Inside a grain probe hangs a 2.1 m stainless core tube, 40 mm outside with a 1 mm wall, that wears and must be replaceable from above. This part fixes the tube's upper end to the probe's head and seals the clean air space round it.

The head offers a flat face with a 50 mm bore, and two M6 threads 40 mm to each side of the centre. A rubber gasket, 2 mm thick before it is squeezed, goes between. The tube weighs 2 kg, and 0.25 bar acts under the seal. On its way out, the tube passes between two bolt ends, 81 mm apart, on the same line as the threads. The grain must not meet rust. 80 a year are needed.

The tube's weight pulls down with 20 N and the air pushes up with about 18 N, so this can be thin. I cut it by laser from 3 mm stainless 304 sheet, which welds to the tube without rust at the joint.

The body is a 66 mm disc. Over the 50 mm bore that leaves a sealing land 8 mm wide all round. The hole is 40.2 mm, so the tube slips through for welding.

The bolts lie outside the disc, so two ears, 20 mm wide, reach out to them and make the part 100 mm long overall. That is too long to pass the 81 mm gap as it sits, but the fitter turns the loose core a quarter turn and only the 66 mm disc has to go through. A full round flange of 100 mm would be trapped. The bolt holes are 6.6 mm.

The model, in CadQuery:

```python
"""Core flange."""

import cadquery as cq

WELD_PLAY = 0.2  # a piece that is welded into a hole is this much under it
LINE_D = 40
CORE_FLANGE, CORE_FLANGE_T, CORE_BOLTS, CORE_EAR = 66, 3, 80, 10  # the core tube is bolted in, and draws out upward
CLEAR = {4: 4.5, 5: 5.5, 6: 6.6, 8: 9, 10: 11, 12: 13.5, 16: 17.5}


def pair(apart):
    return (-apart / 2, apart / 2)


CORE_HOLES = [(x, 0) for x in pair(CORE_BOLTS)]
bore = LINE_D + WELD_PLAY
t = CORE_FLANGE_T

ring = (
    cq.Workplane("XY")
    .circle(CORE_FLANGE / 2)
    .extrude(t)
    .union(cq.Workplane("XY").slot2D(CORE_BOLTS + 2 * CORE_EAR, 2 * CORE_EAR).extrude(t))
)
ring = ring.cut(cq.Workplane("XY").circle(bore / 2).extrude(t))
ring = ring.cut(cq.Workplane("XY").pushPoints(CORE_HOLES).circle(CLEAR[6] / 2).extrude(t))

result = ring
```
